- Inside a foam wing, this piece ties a rotor nacelle to the carbon spar sleeve. The foam should not carry the rotor's moment.
- 600 a year, two per aircraft.
- Datum: sleeve axis, on the nacelle's middle plane.
- Sleeve: 12 mm outside. The piece is threaded on from the end.
- Rotor: 20 N upward, 119 mm ahead.
- Upper shell: two round posts, 7.8 mm across, 9 either side and 22 ahead, ending 4 above the axis. M3 screws come up into them from below.
- Lower shell: 2.5 mm thick, 9 below the axis. It has 6.8 mm seats, 1 mm deep, under the posts, one of them 0.6 longer sideways, and takes M3 x 6 screws 10 either side, 12 aft, in holes drawn out 0.6 fore and aft.
- Leads 10 wide and 2.6 high pass fore and aft beneath the sleeve.
- The wing is 9 deep below the axis and 12 above; foam may be cleared over 60 mm of span.

The rotor puts 20 x 0.119 = 2.4 N m of twist on the sleeve. Glue carries it, so the bond is long: a 16 mm collar runs 42 mm along the sleeve, and the stress stays near 0.3 MPa even with the lead channel cut out of its underside.

Between its fixings, 34 mm apart, the nacelle pries with 20 x 131 / 34 = 77 N at the front pair, about 39 N per post. A block 29 mm wide joins both pairs to the collar: two 9 mm cheeks under a 5.5 mm roof, with the lead channel between them. The posts sit in seats 1.5 mm deep, and 6.5 mm feet below locate the lower shell.

One post seat is round and the other is 0.6 mm longer, so printing error in the spacing can't jam the shells. The rear screws go into heat-set inserts.

An 11 mm channel lets the leads pass under the sleeve. Laser-sintered PA12 forms the crossing bore, channel and seats together.

The part in build123d (millimetres):

```python
"""Nacelle anchor. Threaded on the spar sleeve and glued all round it; the nacelle is screwed to it before and behind the spar

The origin is on the nacelle's middle plane, 50 ahead of the sleeve's axis and 78.5 below it; y points aft and z up.
"""

from build123d import *

FIT = 0.3  # play in every printed hole and seat
WING_Z = 69.5
SPAR_Y = 50
SPAR_Z = 78.5
SLEEVE_D = 12
COLLAR_D = 16
POST_X, POST_Y, POST_Z, POST_D, FOOT_D, FOOT_Z = 9, 28, 82.5, 7.8, 6.5, 68.5  # both shells are spigoted on the anchor
SEAT_SLOT = 0.6  # one post seat is round and the other so much longer along x
ANCHOR_HALF, ANCHOR_Y, ANCHOR_Z, ANCHOR_COLLAR, ANCHOR_WAY, KEEL_SCREW = 14.5, (21, 66.5), 84, 21, 5.5, (10, 62)


def around(middle, size):
    return middle - size / 2, middle + size / 2


def rectangle(u, v):
    return [(u[0], v[0]), (u[1], v[0]), (u[1], v[1]), (u[0], v[1])]


def outline(points, grow=0):
    """A face through corners (u, v) or (u, v, radius)."""
    if sum(a[0] * b[1] - a[1] * b[0] for a, b in zip(points, [*points[1:], points[0]])) < 0:
        points = points[::-1]
    with BuildSketch() as sketch:
        Polygon(*(p[:2] for p in points), align=None)
        for u, v, *radius in points:
            if radius and radius[0]:
                fillet(sketch.vertices().sort_by_distance((u, v, 0))[0], radius[0])
        if grow:
            offset(amount=grow, kind=Kind.INTERSECTION)
    return sketch.sketch.face()


def prism(plane, points, height, draft=0, grow=0):
    """An outline drawn on a plane and extruded along its normal."""
    with BuildPart() as body:
        extrude(plane * outline(points, grow), height, dir=plane.z_dir, taper=draft)
    return body.part


def block(x, y, z):
    return prism(Plane.XY.offset(z[0]), rectangle(x, y), z[1] - z[0])


def rod(start, end, d, end_d=None):
    """A cylinder or cone between two points."""
    way = Vector(end) - Vector(start)
    plane = Plane(start, z_dir=way)
    return Solid.make_cone(d / 2, end_d / 2, way.length, plane) if end_d else Solid.make_cylinder(d / 2, way.length, plane)


INSERT_D, INSERT_L = 4, 4
M3_COARSE = 3.6  # ISO 273 clearance hole


def bore(start, end, d):
    add(rod(start, end, d), mode=Mode.SUBTRACT)


def slot(x, y, z, d, longer, angle=0):
    """An upright hole from z[0] to z[1] that is drawn out along x, or at an angle to it; round if it is no longer."""
    with BuildSketch(Plane.XY.offset(z[0]), mode=Mode.PRIVATE) as hole:
        with Locations((x, y)):
            if longer:
                SlotCenterToCenter(longer, d, rotation=angle)
            else:
                Circle(d / 2)
    add(Solid.extrude(hole.sketch.face(), (0, 0, z[1] - z[0])), mode=Mode.SUBTRACT)


def insert_hole(mouth, way, depth):
    """For a heat-set M3 insert, with room behind it for the screw's tip."""
    bore(mouth, Vector(mouth) + Vector(0, 0, way * INSERT_L), INSERT_D)
    bore(mouth, Vector(mouth) + Vector(0, 0, way * depth), 3.2)


def sleeve_bore(x):
    """A glue seat round the spar sleeve, with a lead-in at each end."""
    bore((x[0], SPAR_Y, SPAR_Z), (x[1], SPAR_Y, SPAR_Z), SLEEVE_D + FIT)
    for end, way in zip(x, (1, -1)):
        add(rod((end, SPAR_Y, SPAR_Z), (end + way * 0.4, SPAR_Y, SPAR_Z), SLEEVE_D + FIT + 0.8, SLEEVE_D + FIT), mode=Mode.SUBTRACT)


with BuildPart() as anchor:
    add(block(around(0, 2 * ANCHOR_HALF), ANCHOR_Y, (WING_Z + 0.3, ANCHOR_Z)))
    add(rod((-ANCHOR_COLLAR, SPAR_Y, SPAR_Z), (ANCHOR_COLLAR, SPAR_Y, SPAR_Z), COLLAR_D))
    sleeve_bore((-ANCHOR_COLLAR, ANCHOR_COLLAR))
    add(block(around(0, 2 * ANCHOR_WAY), ANCHOR_Y, (60, SPAR_Z)), mode=Mode.SUBTRACT)  # the leads pass under the sleeve
    for way in (1, -1):
        x, (u, v) = way * POST_X, (way * KEEL_SCREW[0], KEEL_SCREW[1])
        add([rod((x, POST_Y, FOOT_Z), (x, POST_Y, WING_Z + 1), FOOT_D), rod((u, v, WING_Z), (u, v, WING_Z + 1), 8)])
        bore((x, POST_Y, 60), (x, POST_Y, 90), M3_COARSE)
        slot(x, POST_Y, (POST_Z, 90), POST_D + FIT, SEAT_SLOT * (way < 0))
        insert_hole((u, v, WING_Z), 1, 6)

result = anchor.part
```
